Please design the link that carries refrigerant from one coil tube to the next in a room air conditioner. The two tubes are copper, 7 mm outside with a 0.3 mm wall, parallel, 16.5 mm apart between centres, and cut off level 8 mm beyond a steel end plate. Ahead of the tube ends 32 mm are free. Similar links sit close by, so there is no room to spread sideways.

R32 flows through it in either direction at up to 42 bar, and the joints must stay tight for the life of the unit, through heating and cooling. The coil shop joins copper by torch. Nine in each unit, 1.8 million a year.

Copper is the obvious match for copper tubes and a torch. I choose tube of 6.35 x 0.5 mm: it slips into the 6.4 mm bore of the coil tubes with 0.05 mm to spare, a gap that brazing metal fills by itself. No end has to be widened.

The piece is a plain U with a bend radius of 8.2 mm, half the tubes' spacing. That is 1.3 diameters, tight enough to need support inside while bending. The legs are 10 mm long, which allows a lap of 6 mm and leaves 4 mm of straight tube outside the joint. The U then stands about 15 mm beyond the tube ends, well within the 32 mm.

Bending thins the outer wall to roughly 0.36 mm. At 4.2 MPa the hoop stress there is about 4.2 x 2.93 / 0.36 = 34 MPa, low for annealed copper.

The model, in CadQuery:

```python
"""Return bend."""

from math import cos, dist, radians, sin
import cadquery as cq

RIGHT = (1, 0, 0)
FIN_X = -348
TUBE_PITCH = 21
ROW_PITCH = 12.7
HOLES = [((k + 0.5) * TUBE_PITCH / 2, ROW_PITCH * (0.5 if k % 2 else 1.5)) for k in range(8)]
SLABS = [cq.Plane((FIN_X, y, z), (0, cos(radians(a)), sin(radians(a))), RIGHT) for y, z, a in ((-156, 89, 90), (-156, 174, 45), (-95.5, 233.5, -45))]
TUBES = [slab.toWorldCoords(hole).toTuple()[1:] for slab in SLABS for hole in HOLES]
BENDS = [(s + k, s + k + 1) for s in (0, 8, 16) for k in (1, 3, 5)]
BEND_LEG = 10
LIQUID = (6.35, 0.5)


def make_u(pair, d, wall, leg):
    """A U of tube between two of the coil's tubes, with its legs along z."""
    span = dist(*(TUBES[k] for k in pair))
    path = (
        cq.Workplane("XZ")
        .moveTo(0, leg)
        .lineTo(0, 0)
        .threePointArc((span / 2, -span / 2), (span, 0))
        .lineTo(span, leg)
    )
    return (
        cq.Workplane("XY", origin=(0, 0, leg))
        .circle(d / 2)
        .circle(d / 2 - wall)
        .sweep(path)
    )


result = make_u(BENDS[0], *LIQUID, BEND_LEG)
```
